This piece joins a vertical ram's guides and drive to the tip of a long arm, where every kilogram counts. Datum: the centre of the arm's end flange, 270 × 440 mm; x sideways, z up.

- Flange: M16 at x 0, ±95, z ±195; pins at (−48, −195) and (48, 195).
- Four guide blocks, in front: M12 at x ±148.5, z ±223 and ±287; pins at x ±136, z ±237 and ±273.
- Drive, behind: M12 at ±85 × ±85 about x 4.8, z 0. Its pinion and a ring of screw heads, 181 mm across, stand through the piece.
- Lubricating pinion: M10 at (−1.5, −115).
- Rail brake: M12 at x −155, z ±55. Stop block: M16 at x 156, z 63 and 107.

Each pair of blocks pushes or pulls with up to 10 kN. Twelve a year.

Everything meets on two parallel faces, so a flat plate is enough: 360 × 640 × 25 mm, routed from aluminium tooling plate that is bought ground. The guides then get a true seat without further facing. It weighs about 13 kg; in steel it would be 38 kg, all at the arm's tip. The blocks end at z ±300, and nothing is fixed beyond them, so the plate stops at ±320. That leaves 33 mm beyond the outermost screws' centres; a plate 800 mm long would weigh about 4 kg more and hold nothing more.

The blocks' middles lie 60 mm past the flange's screw rows. There 10 kN gives 600 N m, and the section between the three threads sees about 20 MPa, so 25 mm is ample. It also gives the flange's M16 25 mm of thread.

A 196 mm window lets the pinion and the 181 mm ring of screw heads through. The blocks, brake and stop are screwed from behind, through clearance holes. Pin holes place the flange and each block, so a block can be changed without aligning the ram again.

CAD program (build123d, mm):

```python
"""Z plate."""

import math
from functools import cache
from build123d import *

X, Y, Z = Vector(1, 0, 0), Vector(0, 1, 0), Vector(0, 0, 1)
SIDES = (-1, 1)
CLEAR = {5: 5.5, 6: 6.6, 8: 9, 10: 11, 12: 13.5, 16: 17.5, 20: 22, 24: 26}
LEAD_IN = 0.5
DOWEL = 10
DOWEL_HOLE = 12
DIAMOND_SHANK = (12, 12)
DIAMOND_HOLE = 12.3
BEAM = 400
BEAM_Z = 3500
Z_RAIL = (65, 20, 8, 22, 160)
Z_RAIL_EDGE = 125
RACK_PAD = (-13, 16.5, 5)
Z_PAD = (-5, 34.5, 12)
SMALL = dict(roller=47, width=24, rail=20, half=60, length=90, ear=78, seat=24, wall=20, stud=20, nut=(30, 10), socket=44, screw=12, screws=32, radius=10.5,
             dowels=(18, 11), cover=(88, 118, 40), cover_screws=[(s * 34, 0) for s in SIDES])
TEETH = 20
TOOTH_PITCH = 10
PITCH_R = TEETH * TOOTH_PITCH / (2 * math.pi)
RACK_LINE = 17
MESH = PITCH_R + RACK_LINE
SUPPORT_GAP = 70
SUPPORT_T = 25
DRIVE_WINDOW = 196
DRIVE_SCREWS = [(a * 85, b * 85) for a in SIDES for b in SIDES]
FELT_TEETH = 16
FELT_R = FELT_TEETH * TOOTH_PITCH / (2 * math.pi)
FELT_AT = (115, PITCH_R - FELT_R)
CARRIAGE_Z = 3800
X_PINION_X = -400
X_RACK_Y = 90
Y_RACK_Z = 270
POST_SCREWS = [(0, -22), (0, 22)]
ARM = (250, 3050, 300)
ARM_FLANGE, Z_PLATE = (270, 440, 20), (360, 640, SUPPORT_T)  # the plate ends 20 beyond the roller blocks
ARM_SCREWS = [(x, s * 195) for x in (-95, 0, 95) for s in SIDES]
ARM_DOWELS = [(s * 48, s * 195) for s in SIDES]
Z_BLOCK_Z, Z_RACK_X = 255, -44
Z_STOP_Z = 85
Z_STOP_X = 156
CLAMP_SCREWS = [(-155, -55), (-155, 55)]
RAM = 180
RAM_Y = -217


def on(points, z):
    """Points of a plan, at height z."""
    return [(p[0], p[1], z) for p in points]


def on_y(points, y):
    return [(p[0], y, p[1]) for p in points]


def moved(place, points):
    return [(place * Pos(*p)).position for p in points]


def facing(origin, out, normal):
    """The frame whose y points out and whose z is the normal."""
    return Location(Plane(origin, x_dir=out.cross(normal), z_dir=normal))


def bosses(points, along, diameter, length, mode=Mode.ADD):
    with Locations(*[Plane(p, z_dir=along) for p in points]):
        Cylinder(diameter / 2, length, align=(Align.CENTER, Align.CENTER, Align.MIN), mode=mode)


def holes(points, along, diameter, depth):
    if points:
        bosses(points, along, diameter, depth, Mode.SUBTRACT)


def seats(points, along, diameter, depth):
    """H7 bores with a lead-in."""
    holes(points, along, diameter, depth)
    with Locations(*[Plane(p, z_dir=along) for p in points]):
        Cone(diameter / 2 + LEAD_IN, diameter / 2, LEAD_IN, align=(Align.CENTER, Align.CENTER, Align.MIN), mode=Mode.SUBTRACT)


def pin_seats(points, along):
    """For the pins that a piece carries: the last is a diamond pin, and one before it a round dowel."""
    for point in points[:-1]:
        seats([point], along, DOWEL, DOWEL_HOLE)
    seats(points[-1:], along, DIAMOND_SHANK[0], DIAMOND_HOLE)


def outline(plane, corners):
    """A polygon; a third number at a corner rounds it."""
    with BuildSketch(plane) as sketch:
        with BuildLine():
            Polyline(*[c[:2] for c in corners], close=True)
        make_face()
        for u, v, radius in (c for c in corners if len(c) == 3):
            fillet(sketch.vertices().sort_by_distance((u, v, 0))[0], radius)
    return sketch.sketch


def prism(axis, corners, span, mode=Mode.ADD):
    """An outline in (y, z), (x, z) or (x, y), extruded over span along the axis."""
    plane, way = {"X": (Plane.YZ.offset(span[0]), X), "Y": (Plane.XZ.offset(-span[0]), Y), "Z": (Plane.XY.offset(span[0]), Z)}[axis]
    extrude(outline(plane, corners), span[1] - span[0], dir=way, mode=mode)


def oblong(length, width, radius=None):
    return [(a * length / 2, b * width / 2, *([radius] if radius else [])) for a, b in ((-1, -1), (1, -1), (1, 1), (-1, 1))]


def block_screws(size, places, normal, depth):
    """Where the screws of roller blocks pass a plate, depth beyond the blocks' feet."""
    return [p + normal * (size["half"] + depth) for place in places for p in moved(place, [(s * size["screws"], size["roller"] / 2, 0) for s in SIDES])]


def block_dowels(size, places, normal):
    x, y = size["dowels"]
    return [p + normal * size["half"] for place in places for p in moved(place, [(s * x, y, 0) for s in SIDES])]


BEAM_TOP = BEAM_Z + BEAM / 2
X_SEAT, Y_SEAT, Z_SEAT = BEAM_TOP + RACK_PAD[2], -ARM[0] / 2 - RACK_PAD[2], RAM / 2 + Z_PAD[2]  # of the racks
Z_BLOCKS = [facing((a * Z_RAIL_EDGE, RAM_Y + Z_SEAT + Z_RAIL[1] / 2, b * Z_BLOCK_Z), a * X, -a * b * Y) for b in SIDES for a in SIDES]
DRIVES = {"X": facing((X_PINION_X, X_RACK_Y + MESH, X_SEAT - CARRIAGE_Z), -Y, Z),
          "Y": facing((Y_SEAT, 0, Y_RACK_Z - MESH), Z, -X),
          "Z": facing((Z_RACK_X + MESH, RAM_Y + Z_SEAT, 0), -X, Y)}


def drive_seat(place):
    """Window and tapped holes for a drive plate and its felt pinion."""
    along = Plane(place).z_dir
    holes(moved(place, [(0, 0, SUPPORT_GAP)]), along, DRIVE_WINDOW, SUPPORT_T)
    holes(moved(place, on(DRIVE_SCREWS, SUPPORT_GAP)), along, 12, SUPPORT_T)
    holes(moved(place, on([FELT_AT], SUPPORT_GAP)), along, 10, SUPPORT_T)


def z_stop_screws(y):
    return [(Z_STOP_X, y, Z_STOP_Z + z) for _, z in POST_SCREWS]


@cache
def make_z_plate():
    back = -ARM_FLANGE[2]
    with BuildPart() as carrier:
        prism("Y", oblong(*Z_PLATE[:2], 15), (back - SUPPORT_T, back))
        drive_seat(DRIVES["Z"])
        holes(on_y(ARM_SCREWS, back), -Y, 16, SUPPORT_T)
        pin_seats(on_y(ARM_DOWELS, back), -Y)
        seats(block_dowels(SMALL, Z_BLOCKS, Y), Y, DOWEL, DOWEL_HOLE)
        holes(block_screws(SMALL, Z_BLOCKS, Y, SUPPORT_T) + on_y(CLAMP_SCREWS, back), -Y, CLEAR[12], SUPPORT_T)
        holes(z_stop_screws(back), -Y, CLEAR[16], SUPPORT_T)
    return carrier.part


result = make_z_plate()
```
